In our meter socket each cable lies in an open aluminium channel, and this part closes it and carries the clamping screw. Heights are from the cable's bed.

The channel has grooves 24.8 mm wide, from 21.1 to 37.5 mm high, under lips 19 mm apart and 6.5 mm thick. The part slides in along them from the upper end, by hand. Slackened, it must not drop through, and it must be easy to push back up. One of the six goes in through a window only 24 mm long.

With the largest conductor in place, the cable's insulation reaches 20.65 mm high just outside the channel, and the part has to pass over it. The screw is 5/8-18 UNF, square to the bed, tightened to 37 N m, which lifts the part with 11.7 kN. The box is outdoors and damp inside. 600,000 a year.

The push of 11.7 kN lands on two narrow lips, so the cap needs width and a deep thread. It is 24 mm wide, 0.4 mm clear of the groove on each side, and laps each lip by 2.5 mm. Of the 20.5 mm that lies under the lips, the rounded lower edge takes 1 mm, so bearing is 11,700 / (2 x 2.5 x 19.5) = 120 MPa, which 6061-T6 stands. At 16 mm thick it holds eleven turns of the 5/8-18 thread.

Its underside is 21.5 mm above the bed, so it clears the insulation by 0.85 mm, or by 0.45 mm at the inner end of its play. The length of 23 mm passes the 24 mm window.

A rib along the upper end, 2.5 mm thick and 4 mm high, lands on the lips' ends when the cap is let go. The screw stands only 1 mm from it and leaves no room for a finger, so the cap is slid up by pushing on the slackened screw, which stands out between the lips. Extruding the side view puts the rib in the bar. Each cap is then just sawn to its width, drilled, tapped and tinned.

CAD program (FreeCAD, mm):

```python
"""Lug cap."""

import FreeCAD as App
import Part
from FreeCAD import Vector

DIE_R = 0.5
SLIDE_W, SLIDE_L, SLIDE_T = 24, 23, 16  # the sliding cap
SLIDE_Z = 21.5
GRIP_T, GRIP_H = 2.5, 4  # it enters from above and hangs on the lug's lips by its rib
BINDER_D = 25.4 * 5 / 8


def slide_section():
    """The lug cap from the side, with the rib that stops it on the lug's lips."""
    x = -SLIDE_W / 2
    back, front = -SLIDE_L / 2, SLIDE_L / 2
    top = SLIDE_Z + SLIDE_T
    points = [
        Vector(x, back, SLIDE_Z),
        Vector(x, front, SLIDE_Z),
        Vector(x, front, top + GRIP_H),
        Vector(x, front - GRIP_T, top + GRIP_H),
        Vector(x, front - GRIP_T, top),
        Vector(x, back, top),
    ]
    return Part.Face(Part.makePolygon(points + points[:1]))


cap = slide_section().extrude(Vector(SLIDE_W, 0, 0))

# round the long edges, except the inner corner at the rib's foot
inner = Vector(0, SLIDE_L / 2 - GRIP_T, SLIDE_Z + SLIDE_T)
long_edges = [e for e in cap.Edges if abs(e.CenterOfMass.x) < 0.01]
cap = cap.makeFillet(2 * DIE_R, [e for e in long_edges if (e.CenterOfMass - inner).Length > 0.01])

cap = cap.cut(Part.makeCylinder(BINDER_D / 2, SLIDE_T + GRIP_H + 2, Vector(0, 0, SLIDE_Z - 1)))

result = cap
Part.show(result)
```
